Each of 23 pivot pins in a demolition machine is locked in its fork at both ends by a small part that this brief asks for. It must take up all play, hold under hammering, and let go when the pin has to come out.

Depths are measured inward from the fork's outer face.

- Fork bore: 35 mm H8, which may wear by some tenths.
- Pin: its end lies 2 mm deep and is 29.3 mm across. From there it widens at 10° a side to 34.96 mm at 18 mm deep.
- Outside: a flat cap, 54 mm across, is drawn toward the pin by an M16 bolt at 200 Nm, about 60 kN. The cap must not touch the fork before the joint is tight.
- Wet, dusty sites, with grease inside the joint.
- 6,900 are needed a year.

A ring that fills the space between cone and bore can grip only if it can grow. So it is slit once, 1.5 mm wide, and the cone spreads it into the bore.

The inside has the pin's 10° taper. Each millimetre of travel adds 2 × tan 10° = 0.35 mm to the diameter, enough for a worn bore. The sleeve reaches 13 mm into the fork, 5 mm short of the cone's wide end, where its wall would run out to nothing. It stands 1.5 mm out of the fork, so the cap pushes on the sleeve alone.

The wall grows from about 1 mm inside to 3.5 mm under the cap, where the push comes in. A lead 1 mm long guides the thin end into the bore. The outside is turned to 35.08 mm, 0.04 to 0.08 mm over a new bore, and the slit closes by up to 0.25 mm as the sleeve is pushed in.

Turned and parted from C45 tube, it needs little cutting at 6,900 a year. Blackening holds oil against rust and seizing.

The model, in CadQuery:

```python
"""Cone sleeve. The cap drives it up the pin's cone, which spreads it into the fork's bore."""

import math
import cadquery as cq

PIN_BORE = 35
PIN_D = 34.96
PIN_INSET, CONE_LONG, CONE_ANGLE = 2, 16, 10  # the pin ends in a cone, short of the fork's face
SLEEVE_D, SLEEVE_DEPTH, SLEEVE_PROUD, SLEEVE_SLIT = 35.08, 13, 1.5, 1.5  # outside as turned, a little over the bore; depth and height from the fork's face; width of the slit


def cone_d(z):
    """The pin's cone, z outward from the fork's face."""
    return PIN_D - 2 * (z + PIN_INSET + CONE_LONG) * math.tan(math.radians(CONE_ANGLE))


slit = (
    cq.Workplane("XY")
    .box(10, SLEEVE_SLIT, SLEEVE_DEPTH + SLEEVE_PROUD, centered=(True, True, False))
    .translate((PIN_BORE / 2, 0, -SLEEVE_DEPTH))
)

cone = (
    cq.Workplane("XZ")
    .polyline([
        (cone_d(-SLEEVE_DEPTH) / 2, -SLEEVE_DEPTH),
        ((PIN_BORE - 0.6) / 2, -SLEEVE_DEPTH),
        (SLEEVE_D / 2, 1 - SLEEVE_DEPTH),
        (SLEEVE_D / 2, SLEEVE_PROUD),
        (cone_d(SLEEVE_PROUD) / 2, SLEEVE_PROUD),
    ])
    .close()
    .revolve(360, (0, 0, 0), (0, 1, 0))
    .cut(slit)
)

result = cone
```
